This plate closes the air cylinder that releases a router spindle's tool, and takes the hoses. Origin: cylinder axis, lower face; x right, y rearward, mm. The cylinder block spans x ±70, y −70 to 78, with a 100 bore. O-rings in its top face seal the bore, at 108 across, and the four lines outside it; 7 bar, acting out to the 108 ring, lifts the plate with 6.3 kN. M5 threads below: radius 64.5 at −157.5, −107, −73, −27, 38, 80, 115 and 158°. Hoses need G1/8: release air above the bore at (0,−49), four lines below at (±35,−57.5) and (±52.5,−42). Cables rise at (−49,49), 16 mm, and (60,18.5), 10 mm. A 13.86 rod with an O-ring slides through the centre; its piston stops at z −2. At z 16, M3 screws hold a cap, eight on radius 26.5 from 0°, and a box at (29,−19), (65,−19), (65,56), (27,56), (−11,67), (−66,67), (−66,7), (−10.5,35). Earth lugs, M5: (−57.5,59), (−22,38). Cable anchors, M3: (−45.5,30), (60,−5), (35,47). Vent: (−65,−4.5). Test port into the release air, shut by an M5 plug: (−23.5,−27). 400 a year.

This is a lid, a rod guide and a hose manifold in one, so I mill it from 6061-T6 plate.

**Guide.** A spigot 99.94 mm across and 2 mm deep centres the plate in the bore to 0.03 mm a side, less than the rod's own 0.07 mm of play. The 14 mm rod hole is reamed in the same set-up, so the two share an axis. It is 18 mm long, and a 0.7 mm lead-in at the bottom spares the rod's O-ring. The spigot's face is also the piston's upper stop.

**Thickness.** In 16 mm, the G1/8 threads go 8.5 mm deep and 6 mm drillings carry on below. The M5 heads, 5 mm high, are sunk 6.5 mm, so that the box can lie over them.

**Wiring.** Both cable holes have a 1 mm chamfer at the top, because the leads bend there. The surface stays bare, since anodising would insulate the earth lugs.

The part in CadQuery (millimetres):

```python
"""Port plate."""

from math import cos, radians, sin
import cadquery as cq

CENTRE = [(0, 0)]


def polar(radius, *angles):
    return [(radius * cos(radians(a)), radius * sin(radians(a))) for a in angles]


HALF, BACK, CORNER, EDGE = 70, 78, 9.5, 0.5
OUTLINE = [(CORNER - HALF, -HALF), (HALF - CORNER, -HALF), (HALF, CORNER - HALF), (HALF, BACK), (-HALF, BACK), (-HALF, CORNER - HALF)]
PLATE_H = 16
PORT_D, PORT_PITCH = 9.73, 0.907
WATER_IN, WATER_OUT, SEAL_AIR, RETURN_AIR, RELEASE_AIR = (35, -57.5), (52.5, -42), (-52.5, -42), (-35, -57.5), (0, -49)
LINES = [WATER_IN, WATER_OUT, SEAL_AIR]
PORTS = LINES + [RETURN_AIR, RELEASE_AIR]
VENT, TEST_PORT = (-65, -4.5), (-23.5, -27)
TIES = polar(64.5, -157.5, -107, -73, -27, 38, 80, 115, 158)
LINE_D = 6
POWER_DUCT, POWER_DUCT_D, SIGNAL_DUCT, SIGNAL_DUCT_D = (-49, 49), 16, (60, 18.5), 10
PISTON_D = 100
PLATE_SPIGOT = 2
TAIL_D = 14
PLATE_SPIGOT_D = PISTON_D - 0.06
CAP_SCREWS = polar(26.5, *range(0, 360, 45))
BOX_SCREWS = [(29, -19), (65, -19), (65, 56), (27, 56), (-11, 67), (-66, 67), (-66, 7), (-10.5, 35)]
GUIDE_LEAD_IN, DUCT_CHAMFER, DUCT_MOUTHS = 0.7, 1, [(POWER_DUCT, POWER_DUCT_D), (SIGNAL_DUCT, SIGNAL_DUCT_D)]
EARTHS = [(-57.5, 59), (-22, 38)]
ANCHORS = [(-45.5, 30), (60, -5), (35, 47)]
# name, kind, face, level, places, d, depth, pitch
PLATE_HOLES = [("tie screws", "drill", "+Z", PLATE_H, TIES, 5.5, PLATE_H, 0),
               ("screw heads", "flat", "+Z", PLATE_H, TIES, 9, 6.5, 0),
               ("ports", "tap", "+Z", PLATE_H, PORTS, PORT_D, 8.5, PORT_PITCH),
               ("water and air", "drill", "+Z", PLATE_H, PORTS, LINE_D, PLATE_H, 0),
               ("breather seat", "flat", "+Z", PLATE_H, [VENT], 8, 6, 0),
               ("breather", "tap", "+Z", PLATE_H, [VENT], 5, PLATE_H, 0.8),
               ("test port mouth", "flat", "+Z", PLATE_H, [TEST_PORT], 7, 4, 0),
               ("test port of the release air", "tap", "+Z", PLATE_H, [TEST_PORT], 5, PLATE_H + PLATE_SPIGOT, 0.8),
               ("power duct", "drill", "+Z", PLATE_H, [POWER_DUCT], POWER_DUCT_D, PLATE_H, 0),
               ("signal duct", "drill", "+Z", PLATE_H, [SIGNAL_DUCT], SIGNAL_DUCT_D, PLATE_H, 0),
               ("cap, box and anchor screws", "tap", "+Z", PLATE_H, CAP_SCREWS + BOX_SCREWS + ANCHORS, 3, 8, 0.5),
               ("earth screws", "tap", "+Z", PLATE_H, EARTHS, 5, 9.5, 0.8),
               ("release air outlet", "flat", "-Z", -PLATE_SPIGOT, [RELEASE_AIR], 7, PLATE_SPIGOT, 0),
               ("rod guide", "ream", "-Z", -PLATE_SPIGOT, CENTRE, TAIL_D, PLATE_H + PLATE_SPIGOT, 0)]


def slab(corners, height, edge=0):
    body = cq.Workplane("XY").polyline(corners).close().extrude(height)
    if edge:
        body = body.faces("|Z").edges().chamfer(edge)
    return body


def pilot(d, depth, pitch):
    """Diameter and depth of the drill that goes before a tap or reamer."""
    return round(d - (pitch or 0.2), 1), depth + (3 * pitch or 1)


def drill(body, rows):
    for name, kind, face, level, places, d, depth, pitch in rows:
        inward = -1 if face == "+Z" else 1
        bores = [(d, depth)]
        if kind in ("tap", "ream"):
            bores.append(pilot(d, depth, pitch))
        for bore_d, bore_depth in bores:
            body = body.cut(
                cq.Workplane("XY", origin=(0, 0, level))
                .pushPoints(places)
                .circle(bore_d / 2)
                .extrude(inward * bore_depth)
            )
    return body


plate = slab(OUTLINE, PLATE_H, EDGE).union(
    cq.Workplane("XY").circle(PLATE_SPIGOT_D / 2).extrude(-PLATE_SPIGOT)
)
plate = drill(plate, PLATE_HOLES)
plate = plate.cut(
    cq.Workplane(obj=cq.Solid.makeCone(TAIL_D / 2 + GUIDE_LEAD_IN, TAIL_D / 2, GUIDE_LEAD_IN,
                                       pnt=cq.Vector(0, 0, -PLATE_SPIGOT)))
)
for place, d in DUCT_MOUTHS:
    plate = plate.cut(
        cq.Workplane(obj=cq.Solid.makeCone(d / 2, d / 2 + DUCT_CHAMFER, DUCT_CHAMFER,
                                           pnt=cq.Vector(*place, PLATE_H - DUCT_CHAMFER)))
    )

result = plate
```
